- Joins a plastic shell to the steel frame inside it; 12 per figure, 240 a year.
- Frame side: a painted round rod, 8 mm in diameter, nearly straight over the length of the piece.
- Shell side: the inner face of an ASA shell, 14.5 mm from the rod's axis, curved at about 450 mm radius across the rod.
- Neither the rod nor the shell may be drilled.
- Shell and frame slide past each other by up to 2 mm between -10 and 45 °C.
- A hand push of 150 N on the shell may land on one piece.
- Damp, outdoors, for years; no tooling money.

A rigid bracket would load the glue each time the sun came out. A rubber pad shears instead: 2 mm over 10.5 mm of height is 19%, which chloroprene follows easily, and it stands weather.

The section does all the work, so the pad is cut as a flat profile from 20 mm sheet and needs no mould. The top is 50 mm wide with a 450 mm crown, to lie on the shell in an even film of glue. That gives 1,000 mm², so a 150 N push presses with only 0.15 MPa.

Below, an open slot with an 8 mm round bottom drops over the rod and wraps half of it, which gives the glue a curved seat and keeps the pad from rolling. The sides taper to 28 mm at the foot, where width would add only weight.

CAD program (build123d, mm):

```python
"""Saddle. A rubber pad on a hoop, to which the shell is bonded, so that plastic and steel can grow apart."""

from build123d import *

ROD_D = 8
SADDLE, SADDLE_CROWN = (50, 10.5, 20), 450  # width, height over the rod, length; the saddles sit where the shell is that far off

width, high, length = SADDLE
top = ROD_D / 2 + high
with BuildPart() as pad:
    with BuildSketch(Plane.XY.offset(-length / 2)):
        Polygon((-width / 2, top + 1), (-width / 2, 6), (-14, -ROD_D / 2), (14, -ROD_D / 2), (width / 2, 6), (width / 2, top + 1), align=None)
        with Locations((0, top - SADDLE_CROWN)):
            Circle(SADDLE_CROWN, mode=Mode.INTERSECT)
        SlotCenterPoint((0, -ROD_D), (0, 0), ROD_D, mode=Mode.SUBTRACT)
    extrude(amount=length)

result = pad.part
```
